What it does: holds up the turning head of a 450 kg engine stand.

- Foot: welded to the flat top of a 60 mm wide steel tube running fore and aft, its corners rounded at 6 mm. The post leans back 6.5° from square to that face.
- Top: carries a round sleeve, 70 mm outside, welded on. The sleeve's axis runs fore and aft, square to the post, and crosses the post's axis 607 mm from the foot.
- Room, from the post's axis: bolt tips sweep past 47 mm in front, a turning bar 77 mm behind.
- Load: 4.41 kN down, 380 mm ahead of the post's axis at the top and about 320 mm ahead at the foot.
- Damp, oily workshop; 4,000 a year.

The load bends the post forward, most at the top: 4.41 kN × 380 mm = 1.68 kN·m. That calls for depth fore and aft, so I take rectangular S355 tube, 80 × 40 × 3, deep side in line with the load. Its 13,100 mm³ brings the stress to about 128 MPa. Half the depth is 40 mm, which leaves 7 mm to the bolt tips in front. The 40 mm width leaves 10 mm on each side of the foot. The lower tube's rounded corner takes 6 mm of that, and the 4 mm of flat left has room for a fillet weld of 4 mm leg, which suits the 3 mm wall.

The foot is sawn at 6.5°, so the lean is built into the cut. At the top a 70 mm saddle is milled across the tube, about 6 mm deep. The sleeve then lies in it at the right height and is welded along a close joint. The tube ends just where the saddle leaves a 0.5 mm land on each wide wall, which avoids a knife edge.

CAD program (OpenSCAD, mm):

```openscad
// Post.

$fn = 96;

EDGE = 0.5;
POST_W = 40;
POST_D = 80;
POST_R = 6;
POST_WALL = 3;
POST_L = 607;
LEAN = 6.5;
SLEEVE_D = 70;
SADDLE_W = POST_W - 2 * EDGE; // the saddle leaves a narrow land on each wide wall
POST_END = POST_L - sqrt(pow(SLEEVE_D, 2) - pow(SADDLE_W, 2)) / 2;
eps = 0.01;

module rounded_bar(w, h, r, z0, z1) {
    translate([0, 0, z0])
        linear_extrude(height = z1 - z0)
            offset(r = r)
                square([w - 2 * r, h - 2 * r], center = true);
}

module box_section(w, h, wall, r, z0, z1) {
    difference() {
        rounded_bar(w, h, r, z0, z1);
        rounded_bar(w - 2 * wall, h - 2 * wall, max(r - wall, EDGE), z0 - eps, z1 + eps);
    }
}

module tube() {
    box_section(POST_W, POST_D, POST_WALL, POST_R, -POST_D, POST_END);
}

// leaning foot
module foot() {
    rotate([LEAN, 0, 0])
        translate([0, 0, -POST_D])
            cube([2 * POST_W, 3 * POST_D, 2 * POST_D], center = true);
}

// saddle for the sleeve
module saddle() {
    translate([0, 0, POST_L])
        rotate([90, 0, 0])
            cylinder(h = 2 * POST_D, d = SLEEVE_D, center = true, $fn = 192);
}

difference() {
    tube();
    foot();
    saddle();
}
```
